- One of a pair that picks fruit, from a stalk to 55 mm across, without bruising it.
- Datum: the holder's flat front face, y = 0, y toward the tip; x = 0 is the gripping face.
- Holder: 2.28 mm sheet, 20 mm wide and 26.3 mm high over its bend, with two holes at x = 6 and 14, 14 mm from its free edge, for 2.9 × 9.5 mm tapping screws.
- The two gripping faces stay parallel and meet when shut.
- Grip force 10 to 19 N; occasional 20 N knocks at the tip.
- One finger of each pair has a force-sensing strip, 64 × 10 × 0.4 mm, bonded to its gripping face from y = 4. Its two-core lead, 1.2 mm thick, leaves the strip's side at y = 6 and runs out across the face.
- Fruit juice, damp and frequent wiping.
- 1,200 a year.

A solid pad would press the fruit at one spot. I make the finger a wedge of two thin walls joined by cross ribs. When fruit pushes the front wall in, the ribs make the back wall follow and the tip curls round the fruit.

It is 70 mm long and tapers from 20 mm at the root to 4 mm at the tip. The walls are 2 mm thick and the five ribs 1.6 mm, all in TPU, which bends through knocks and wipes clean. The last 9 mm are solid, so that the tip can hold a stalk.

The gripping face is flat and 24 mm high, or 27 mm at the heel, which leaves room for the 10 mm strip. Shut on the strip, the faces stand only 0.4 mm apart and would pinch its 1.2 mm lead. So at y = 6 a groove 2 mm wide and 0.5 mm deep runs from each side of the strip's place to the edge of the heel. Both fingers have them, and 0.4 + 2 × 0.5 = 1.4 mm clears the lead, which lies straight in its groove and bends only past the edge. At least 1.3 mm of the wall is left behind the groove. At the root a 3 mm sole lies on the holder, with two 6 mm bosses behind it. Their 2.2 mm pilots are 8 mm deep, for the 7.2 mm of screw that passes the sheet.

Injection moulding suits 1,200 a year. The windows run right through, with 0.5° of draft to both sides, so two mould halves form them, and the grooves too, which open to the sides. Pins form the pilots. A round boss at x = 14 would leave a slit 0.16 mm wide between itself and the back wall, too thin for steel, so that boss runs into the wall, square and 6 mm high.

The model, in FreeCAD:

```python
"""Finger."""

import math

import FreeCAD as App
import Part
from FreeCAD import Vector

FINGER_LONG = 70
FINGER_ROOT = 20
FINGER_TIP = 4
FINGER_HIGH = 24
HEEL_LONG, HEEL_HIGH = 10, 27
FINGER_WALL, FINGER_SOLE, FINGER_RIB, FINGER_RIBS, FINGER_DRAFT = 2, 3, 1.6, (14, 24, 34, 44, 53), 0.5
FINGER_SCREWS, FINGER_BOSS, FINGER_BOSS_LONG, FINGER_PILOT = (6, 14), 6, 9.5, 2.2
SENSOR_WIDE, LEAD_AHEAD, LEAD_WIDE, LEAD_DEEP = 10, 6, 2, 0.5  # the force-sensing strip, and the grooves for its lead


def finger_back(y):
    return FINGER_ROOT - (FINGER_ROOT - FINGER_TIP) * y / FINGER_LONG


def rounded_wire(corners, offset, z):
    """A closed outline at height z, grown by offset; corners are (x, y, radius), counterclockwise."""
    points = [Vector(x, y, z) for x, y, _ in corners]
    normals = [(points[(i + 1) % len(points)] - p).cross(Vector(0, 0, 1)).normalize() for i, p in enumerate(points)]
    arcs = []
    for i, (x, y, radius) in enumerate(corners):
        before, after = normals[i - 1], normals[i]
        miter = (before + after) * (1 / (1 + before.dot(after)))
        if radius:
            centre = points[i] - miter * radius
            middle = (before + after).normalize()
            arcs.append([centre + n * (radius + offset) for n in (before, middle, after)])
        else:
            arcs.append([points[i] + miter * offset])
    edges = []
    for i, arc in enumerate(arcs):
        if len(arc) == 3:
            edges.append(Part.Arc(*arc).toShape())
        edges.append(Part.makeLine(arc[-1], arcs[(i + 1) % len(arcs)][0]))
    return Part.Wire(edges)


def drafted(corners, start, height, taper):
    """A drafted prism from z = start upwards, and its mirror image below z = 0."""
    offset = -height * math.tan(math.radians(taper))
    half = Part.makeLoft([rounded_wire(corners, 0, start), rounded_wire(corners, offset, start + height)], True, True)
    return half.fuse(half.mirror(Vector(0, 0, 0), Vector(0, 0, 1)))


def finger_outside():
    corners = [(0, -1, 0), (finger_back(-1), -1, 0), (FINGER_TIP, FINGER_LONG, 1.5), (0, FINGER_LONG, 1.5)]
    finger = drafted(corners, 0, HEEL_HIGH / 2, FINGER_DRAFT)
    below = Part.makeBox(FINGER_ROOT + 5, 2, HEEL_HIGH + 2, Vector(-1, -2, -HEEL_HIGH / 2 - 1))
    # the heel stands proud of the blade
    step = Part.Face(Part.makePolygon([
        Vector(0, HEEL_LONG, HEEL_HIGH / 2),
        Vector(0, HEEL_LONG + 1, FINGER_HIGH / 2),
        Vector(0, FINGER_LONG, FINGER_HIGH / 2),
        Vector(0, FINGER_LONG, HEEL_HIGH / 2),
        Vector(0, HEEL_LONG, HEEL_HIGH / 2),
    ])).extrude(Vector(FINGER_ROOT, 0, 0))
    return finger.cut([below, step, step.mirror(Vector(0, 0, 0), Vector(0, 0, 1))]).removeSplitter()


def finger_cells():
    """The windows between the ribs, less the two screw bosses."""
    starts, ends = (FINGER_SOLE, *(y + FINGER_RIB / 2 for y in FINGER_RIBS)), (*(y - FINGER_RIB / 2 for y in FINGER_RIBS), FINGER_LONG - 9)
    cells = []
    for low, high in zip(starts, ends):
        corners = [
            (FINGER_WALL, low, 0.6),
            (finger_back(low) - FINGER_WALL, low, 0.6),
            (finger_back(high) - FINGER_WALL, high, 0.6),
            (FINGER_WALL, high, 0.6),
        ]
        cells.append(drafted(corners, 0, HEEL_HIGH / 2, -FINGER_DRAFT))
    boss = Part.makeCylinder(FINGER_BOSS / 2, FINGER_BOSS_LONG, Vector(FINGER_SCREWS[0], 0, 0), Vector(0, 1, 0))
    # runs into the back wall: a slit between them would be too thin for the mould
    r = FINGER_BOSS / 2
    top, bottom = Vector(FINGER_SCREWS[1], 0, r), Vector(FINGER_SCREWS[1], 0, -r)
    back_top, back_bottom = Vector(FINGER_ROOT, 0, r), Vector(FINGER_ROOT, 0, -r)
    slot = Part.Wire([
        Part.Arc(top, Vector(FINGER_SCREWS[1] - r, 0, 0), bottom).toShape(),
        Part.makeLine(bottom, back_bottom),
        Part.makeLine(back_bottom, back_top),
        Part.makeLine(back_top, top),
    ])
    back_boss = Part.Face(slot).extrude(Vector(0, FINGER_BOSS_LONG, 0))
    cells[0] = cells[0].cut([boss, back_boss])
    return cells


def finger_pilots():
    return [
        Part.makeCylinder(FINGER_PILOT / 2, FINGER_BOSS_LONG - 1.5, Vector(x, 0, 0), Vector(0, 1, 0))
        for x in FINGER_SCREWS
    ]


def finger_grooves():
    """Room for the strip's lead between the shut faces, from both sides of the strip out past the heel."""
    low, high = LEAD_AHEAD - LEAD_WIDE / 2, LEAD_AHEAD + LEAD_WIDE / 2
    corners = [(-LEAD_DEEP, low, 0), (LEAD_DEEP, low, 0), (LEAD_DEEP, high, 0), (-LEAD_DEEP, high, 0)]
    return drafted(corners, SENSOR_WIDE / 2, HEEL_HIGH / 2, -FINGER_DRAFT)


def make_finger():
    """A fin-ray finger: the face on x = 0 wraps round the fruit as it is pressed."""
    return finger_outside().cut([*finger_cells(), *finger_pilots(), finger_grooves()]).removeSplitter()


result = make_finger()
Part.show(result)
```
